Two small ball bearings carry a tilting camera head, and a screw in the axle's end clamps their inner rings. Something has to stand between those rings, or the clamping force would go through the balls.
- Bearings 5 × 10 × 4, with inner rings 7 across at the shoulder.
- Facing sides of the inner rings: 13 apart.
- Axle through both: 4.99 in diameter, with a 0.3 chamfer on its leading end, pushed in from one side after the spacer is in place.
- A ring with an 8 mm bore surrounds the spacer and must not touch it in use.
- Allow 1 kN of clamping from the M3 screw.
- The spacer turns with the axle, outdoors.
- 300 a year.

Only the inner rings may be touched, so the outside is 7 mm, equal to their shoulders. That also leaves 0.5 mm all round in the surrounding ring.

The bore is 5.1 mm, an easy slide over the 4.99 mm axle. Both its ends have a 0.3 mm chamfer, which guides the axle in as it comes through the first bearing. Until then the spacer lies 0.5 mm low in the surrounding ring; its chamfer, the axle's and the slide together take up 0.65 mm.

The length of 13 mm is the one size that matters. Turning suits it: the piece is drilled and parted off, then faced to length from the other end.

The chamfers leave the ends as the smallest section, 13 mm². At 1 kN that gives 77 MPa. 7075-T6 carries this without settling, where a plastic sleeve would creep and let the screw go slack.

The model, in build123d:

```python
"""Bearing spacer."""

from functools import cache
from build123d import *

SEAT_LIP = 0.5
AXLE_BORE = 5.1
SPACER_D = 7
BRACKET_IN = 6
LIP_Y = BRACKET_IN + SEAT_LIP  # from the spacer's middle to each inner ring
AXLE_CHAMFER = 0.3


@cache
def make_bearing_spacer():
    """Stands between the inner rings, so that the axle's screw doesn't load the balls."""
    with BuildPart() as spacer:
        Cylinder(SPACER_D / 2, 2 * LIP_Y)
        Hole(AXLE_BORE / 2)
        chamfer(spacer.edges().filter_by(GeomType.CIRCLE).group_by(SortBy.RADIUS)[0], AXLE_CHAMFER)
    return spacer.part


result = make_bearing_spacer()
```
